Two like halves, meeting at y = 0, cover each link of a snake robot that slides over 20 mm ladder rungs. Datum: front hinge along y at x = 0, rear hinge along z at x = 70. Neighbouring covers are 56 mm round with four flats, 52 across.

Inside is a servo: x 34.75 to 81.25, 28.5 mm in y, 34 in z, with M2.5 threads in its side at (x, z) = (41, −6) and (65, 6). On its face at z = −17, which is +17 to the other half, lies the tap board, x 31.3 to 49 and up to 28.5 mm wide in y; its plugs stand out to |z| = 22.5, and the cables turn to them inside the cover. A fork arm 24 mm wide runs forward to a round end about the front hinge; its outer face is at y = 21.5 on one half's side and 21.8 on the other's, its cables reach 24.2. The servo ahead turns under it, with its face at y = 17. A separate comb fills the front between the arms up to x = 32.25. On each half's side it has two tabs for the cover to lock, x 29.75 to 32.25 and |z| 12.6 to 16.2, which reach y = 19.3.

Round the rear hinge, ±90°, swing the next link's six teeth (2.4 mm wide, pitch 5.4, down to y = 17.5) and its cheeks, from |z| = 17.5 outward. One rung may carry all 54 N. Servos reach 70 °C. 140 a year.

The shape is full of slots and hollows, and 140 a year doesn't pay for a mould, so I print it. ABS stays hard at the servo's 70 °C. It lies on its flat side, so the layers run along the cheek, since a print splits most easily between layers.

The cheek starts at y = 17.5, clear of the servo ahead, and ends in a 16 mm radius round the hinge. Its wall is 1.6 mm, with a ledge 0.1 to 0.4 mm over the arm's rim to pass load to the metal. Behind the comb the wall grows to as much as 2.8 mm, since a rung can carry the whole robot there.

Six slots, 3 mm wide, take the teeth with 0.3 mm a side. Their floor at y = 16.5 lies 1 mm under the tips, and rises toward the rear hinge. The sides at z = ±17 are flat for the next cheeks, and the shoulder before them falls 2.5 mm on a 20° ramp so that a rung rides up. From the ramp's foot a 6.5 mm step goes down to the flats.

Two M2.5 screws sit in counterbores on the same 16.5 mm level, with their heads 7 mm below the flats.

CAD program (build123d, mm):

```python
"""Link shell."""

from functools import cache
from math import cos, radians, sin, tan
from build123d import *

LINK = 70
RESERVE = 2  # the shells stay clear of each other so many degrees further
BODY_D = 56
FLATS = 52
WALL = 1.6
SEAM = 0.2
FIT = 0.2  # printed pocket round a metal part
RUN = 0.5  # between shells that move past each other
SWEEP = 1  # between shells that close on each other at a right angle
LEAD_IN = 0.5
M25_SINK = 5.2
M25_CLOSE = 2.7
SERVO_W = 28.5
SERVO_L = 46.5
SERVO_T = 34
SERVO_NOSE = 11.25
SERVO_BACK = SERVO_NOSE - SERVO_L
SERVO_END = LINK + SERVO_BACK
HORN_D = 20.5
HORN_SPAN = 38
IDLER_FLOAT = 0.6  # end play of the free-running disc that carries the fork's second arm
SIDE_HOLES = [(x, z) for x in (-29, -5) for z in (-6, 6)]  # X430 side face, 12 x 24
SHELL_SCREWS = SIDE_HOLES[::3]  # each shell takes two of them, across the diagonal that leaves the cables' turn free
SHEET = 2.5
ARM_W = 24
FORK_PLAY = IDLER_FLOAT / 2  # the fork slides on with this, and the disc follows its arm over the bends' scatter of 0.3
IDLER_FACE = HORN_SPAN / 2 + FORK_PLAY
ARM_OUT = IDLER_FACE + SHEET
BASE = SERVO_END - SHEET
NOSE_R = 21
NOSE_OFFSET = FLATS / 2 - NOSE_R
CHEEK_IN = SERVO_T / 2 + RUN
ARM_ROOM = ARM_W + 2 * RUN  # takes up the scatter of the bracket's bends
LEDGE, LEDGE_END = ARM_OUT + 0.1, 24  # the cheek bears on the arm's rim
SWEEP_R = BODY_D / 2 + SWEEP  # what the next link takes up at a right angle
TONGUE_R, TONGUE_FLARE = 16, 14  # round end of the cheek, and the angle at which it widens
TONGUE_HALF = TONGUE_R / cos(radians(TONGUE_FLARE))
FLARE = tan(radians(TONGUE_FLARE))
SHOULDER, SHOULDER_FLARE = LINK - TONGUE_HALF - RUN, TONGUE_FLARE + RESERVE
SHOULDER_RAMP, SHOULDER_DROP = 20, 2.5  # angle and depth of the ramp on which a rung rides up
RING = BASE + SEAM  # behind the comb the two shells meet
RING_WALL, CORNER_WALL, CORNER_TOP = 2.8, 2.4, 21.4  # the ring bears the robot's whole weight on one rung
SLOTS, GAP, TOOTH = 6, 3, 2.4
COMB_PITCH = GAP + TOOTH
SLOT_END, SLOT_RAMP, SLOT_RISE = LINK - 6, (LINK - 20, LINK - 10), 6
SEAT = 16.5  # floor of the slots and of the counterbores
TAB_L = 2.5
TAB_OUT = 19.3
TAB_TO = 16.2
BOSS_D = M25_SINK + 2 * WALL
LOW = (Align.CENTER, Align.CENTER, Align.MIN)
HIGH = (Align.CENTER, Align.CENTER, Align.MAX)
CORNER = (Align.MIN, Align.MIN, Align.MIN)
BESIDE = (Align.MIN, Align.MIN, Align.CENTER)
FROM_LEFT = (Align.MIN, Align.CENTER)


def side(y):
    """The plane across y, with u along x and v along z; what is drawn on it is extruded outward by a negative amount."""
    return Plane.XZ.offset(-y)


def section(x, inset=0, above=-BODY_D):
    """The body's outline at x, a circle with four flats, as far as it lies above y."""
    with BuildSketch(Plane.YZ.offset(x)) as outline:
        Circle(BODY_D / 2 - inset)
        Rectangle(FLATS - 2 * inset, FLATS - 2 * inset, mode=Mode.INTERSECT)
        with Locations((above, 0)):
            Rectangle(2 * BODY_D, BODY_D, align=FROM_LEFT, mode=Mode.INTERSECT)
    return outline.sketch


def flank(plane, inset):
    """The outline of the nose's side, from the centre of its rounded corner outward."""
    with BuildSketch(plane) as outline:
        with Locations((-NOSE_OFFSET, 0)):
            Circle(BODY_D / 2 - inset)
        Rectangle(NOSE_R - inset, SERVO_T - 2 * inset, align=FROM_LEFT, mode=Mode.INTERSECT)
    return outline.sketch


def nose(inset=0):
    """Half of the nose beyond the servo's axis: the body's side, led round a corner to the tip."""
    corner = (LINK + NOSE_OFFSET, NOSE_OFFSET, 0)
    with BuildPart() as half:
        with Locations((LINK, SEAM / 2, 0)):
            Box(NOSE_OFFSET, NOSE_OFFSET - SEAM / 2, SERVO_T - 2 * inset, align=BESIDE)
        extrude(flank(Plane(corner, x_dir=(0, 1, 0), z_dir=(-1, 0, 0)), inset), NOSE_OFFSET)
        tip = Plane(corner, x_dir=(1, 0, 0), z_dir=(0, -1, 0))
        revolve(flank(tip, inset), Axis(corner, (0, 0, 1)), 90)
        extrude(flank(tip, inset), NOSE_OFFSET - SEAM / 2)
    return half.part


def shoulder(inset=0):
    """What lies before the shoulder. It follows the next link's cheek at a right angle, and its edge falls all round at a shallow ramp."""
    lean = radians(SHOULDER_FLARE)
    with BuildPart() as ramp:
        for back in (LINK / 2, inset):
            drop = SHOULDER_DROP + inset - back * tan(radians(SHOULDER_RAMP))
            with BuildSketch(Plane((SHOULDER - back, 0, 0), x_dir=(-sin(lean), cos(lean), 0), z_dir=(cos(lean), sin(lean), 0))):
                Ellipse((BODY_D / 2 - drop) / cos(lean), BODY_D / 2 - drop)
                Rectangle((FLATS - 2 * drop) / cos(lean), FLATS - 2 * drop, mode=Mode.INTERSECT)
        loft(ruled=True)
    return ramp.part


@cache
def cheek():
    """The round-ended side of the fork, which covers the bracket's arm and the lead where it crosses the axis."""
    with BuildPart() as cover:
        extrude(section(0, above=CHEEK_IN), RING)
        with BuildSketch(Plane.YZ):
            Circle(BODY_D / 2)
            with Locations((CHEEK_IN, 0)):
                Rectangle(FLATS / 2 - CHEEK_IN, BODY_D, align=(Align.MIN, Align.MIN), mode=Mode.INTERSECT)
        revolve(axis=Axis((0, 0, 0), (0, -1, 0)), revolution_arc=180)
        with BuildSketch(side(0)):  # the tongue
            root, wide = -TONGUE_R * sin(radians(TONGUE_FLARE)), TONGUE_HALF + FLARE * RING
            narrow = TONGUE_HALF + FLARE * root
            with BuildLine():
                Polyline((root, -narrow), (RING, -wide), (RING, wide), (root, narrow))
                ThreePointArc((root, narrow), (-TONGUE_R, 0), (root, -narrow))
            make_face()
        extrude(amount=-BODY_D, mode=Mode.INTERSECT)
        with BuildPart(mode=Mode.SUBTRACT):  # room for the arm, its screws' heads and the cables
            with BuildSketch(side(CHEEK_IN)):
                Circle(ARM_ROOM / 2)
                Rectangle(RING, ARM_ROOM, align=FROM_LEFT)
            extrude(amount=-BODY_D)
            extrude(section(-RING, WALL), 2 * RING, mode=Mode.INTERSECT)
            with BuildSketch(side(LEDGE)):  # ledge over the arm's rim, far from the cores
                Circle(ARM_ROOM / 2)
                Rectangle(LEDGE_END, ARM_ROOM, align=FROM_LEFT)
                Circle(HORN_D / 2, mode=Mode.SUBTRACT)
                Rectangle(RING, HORN_D, align=FROM_LEFT, mode=Mode.SUBTRACT)
            extrude(amount=-BODY_D, mode=Mode.SUBTRACT)
        with Locations((BASE - TAB_L - FIT, 0, 0)):  # notch that locks the comb's tabs
            Box(2 * TAB_L, TAB_OUT + FIT, 2 * (TAB_TO + FIT), align=BESIDE, mode=Mode.SUBTRACT)
    return cover.part


def slot_floor(inset=0):
    """What lies under the long slots: their floor rises toward the nose."""
    low, high, end = SEAT - inset, SEAT + SLOT_RISE - inset, SLOT_END + inset
    with BuildSketch(Plane.XY) as plan:
        Polygon((SLOT_RAMP[0] + inset / 2, low), (2 * LINK, low), (2 * LINK, BODY_D), (end, BODY_D), (end, high), (SLOT_RAMP[1] + inset / 2, high), align=None)
    return plan.sketch


@cache
def servo_shell(start):
    """Half of the shell round a servo, open at start: ring, shoulders, slotted side and nose."""
    screws = [(LINK + x, z) for x, z in SHELL_SCREWS]
    with BuildPart() as shell:
        extrude(section(start, above=SEAM / 2), LINK - start)
        with BuildPart(mode=Mode.SUBTRACT):  # flats over which the next link's cheeks swing, and the ramped shoulders before them
            with Locations((RING, 0, SERVO_T / 2)):
                Box(LINK, BODY_D / 2, BODY_D / 4, align=CORNER)
            add(shoulder(), mode=Mode.SUBTRACT)
            mirror(about=Plane.XY)
        add(nose())
        with BuildPart(mode=Mode.SUBTRACT):  # hollow of the nose, which runs on under the slots
            extrude(section(start, WALL, 0), LINK - start)
            extrude(slot_floor(WALL), SERVO_T / 2 - WALL, both=True, mode=Mode.INTERSECT)
            add(nose(WALL))
            with Locations((SLOT_RAMP[0] + WALL / 2, 0, 0)):
                Box(LINK - SLOT_RAMP[0] - WALL / 2, SEAT - WALL, SERVO_T - 2 * WALL, align=BESIDE)
            with BuildSketch(side(0)):  # boss of the screw, with a web back to the slots' floor
                with Locations(screws[1]):
                    Circle(BOSS_D / 2)
                    Rectangle(LINK, 2 * WALL, align=(Align.MAX, Align.CENTER))
                with Locations((LINK + NOSE_OFFSET, 0)):  # web that passes a knock on the nose to the servo
                    Rectangle(FLATS, WALL, align=FROM_LEFT)
            extrude(amount=-BODY_D, mode=Mode.SUBTRACT)
        with BuildPart(mode=Mode.SUBTRACT):  # hollow of the ring, in which the lead makes its quarter turn to the tap board
            extrude(section(start, WALL, 0), LINK - start)
            Box(2 * LINK, BODY_D, ARM_ROOM, mode=Mode.INTERSECT)
            with BuildPart():
                extrude(section(start, CORNER_WALL, 0), LINK - start)
                Box(2 * LINK, BODY_D, CORNER_TOP, align=LOW, mode=Mode.INTERSECT)
            extrude(section(start, RING_WALL, 0), LINK - start)
            add(shoulder(WALL), mode=Mode.INTERSECT)
            with BuildSketch(side(0)):  # wall round the slots, and boss of the screw
                with Locations((LINK, 0)):
                    Circle(SWEEP_R + WALL)
                    Rectangle(2 * LINK, SERVO_T + 2 * FIT, mode=Mode.INTERSECT)
                with Locations(screws[0]):
                    Circle(BOSS_D / 2)
            extrude(amount=-BODY_D, mode=Mode.SUBTRACT)
        with BuildSketch(Plane.XY):  # pocket for the servo, with its lead-in
            front = LINK + SERVO_NOSE + FIT
            Polygon((SERVO_END, 0), (front + LEAD_IN, 0), (front, LEAD_IN), (front, SERVO_W / 2), (SERVO_END, SERVO_W / 2), align=None)
        extrude(amount=SERVO_T / 2 + FIT, both=True, mode=Mode.SUBTRACT)
        with BuildPart(mode=Mode.SUBTRACT):  # long slots, which take the next link's teeth; they start on an arch
            with BuildSketch(side(SEAT)):
                with GridLocations(1, COMB_PITCH, 1, SLOTS):
                    Rectangle(2 * LINK, GAP)
                with Locations((LINK, 0)):
                    Circle(SWEEP_R, mode=Mode.INTERSECT)
            extrude(amount=-BODY_D)
            extrude(slot_floor(), SERVO_T, both=True, mode=Mode.SUBTRACT)
        with Locations(side(SEAT)), Locations(*screws):
            Cylinder(M25_SINK / 2, BODY_D, align=HIGH, mode=Mode.SUBTRACT)
            Cylinder(M25_CLOSE / 2, BODY_D, mode=Mode.SUBTRACT)
    return shell.part


with BuildPart() as shell:
    add(servo_shell(RING))
    add(cheek())

result = shell.part
```
